When an air shower's cabinet is assembled, each half of its skin, about 21 kg, is lowered over a finished inner deck and must come to rest at the right height; the piece that does this also covers the 1.5 mm gap left between deck and end wall. Taking the end wall's inner face and the deck's upper face as datum, the deck is flat from 5.5 mm inward, and across the cabinet from 21.2 to 394.8 mm behind the chamber face, while a cable grommet begins 26 mm from the wall. The place ends up in a closed hollow that a powder gun can't reach, and four cabinet halves a machine make 800 pieces a year.

A plain angle does both jobs: one 20 mm leg is welded to the end wall, and the other lands on the deck and sets the skin's height. The foot bridges the 1.5 mm gap and rests on 14.5 mm of flat deck, yet stays 6 mm short of the cable grommet.

It is 370 mm long. The deck's flat part measures 373.6 mm, so the angle sits between the deck's bends instead of riding up on one.

The load is small. If all 206 N of the skin hung on the very edge of the foot, the bend would see 206 × 18.8 / 88.8 = 44 MPa, so 1.2 mm sheet is enough.

It is laser cut and folded from galvanised DX51D, because powder can't be relied on in that hollow and the zinc is there already. With equal legs and no holes, the same piece fits all four halves either way round.

The part in FreeCAD (millimetres):

```python
"""Deck stop."""

import math
import FreeCAD as App
import Part
from FreeCAD import Vector

T = 1.2
DECK_STOP = (370, 20)


def folded_angle(length, foot, leg):
    """An angle along y, with its foot toward +x and its leg toward +z."""
    y = -length / 2
    bend = 2 * T  # outside radius; the inside radius is T
    outer_mid = bend - bend * math.sqrt(0.5)
    inner_mid = bend - T * math.sqrt(0.5)

    outer_arc = Part.Arc(Vector(0, y, bend), Vector(outer_mid, y, outer_mid), Vector(bend, y, 0))
    inner_arc = Part.Arc(Vector(bend, y, T), Vector(inner_mid, y, inner_mid), Vector(T, y, bend))
    section = Part.Wire([
        Part.makeLine(Vector(0, y, leg), Vector(0, y, bend)),
        outer_arc.toShape(),
        Part.makeLine(Vector(bend, y, 0), Vector(foot, y, 0)),
        Part.makeLine(Vector(foot, y, 0), Vector(foot, y, T)),
        Part.makeLine(Vector(foot, y, T), Vector(bend, y, T)),
        inner_arc.toShape(),
        Part.makeLine(Vector(T, y, bend), Vector(T, y, leg)),
        Part.makeLine(Vector(T, y, leg), Vector(0, y, leg)),
    ])
    return Part.Face(section).extrude(Vector(0, length, 0))


length, leg = DECK_STOP

result = folded_angle(length, leg, leg)
Part.show(result)
```
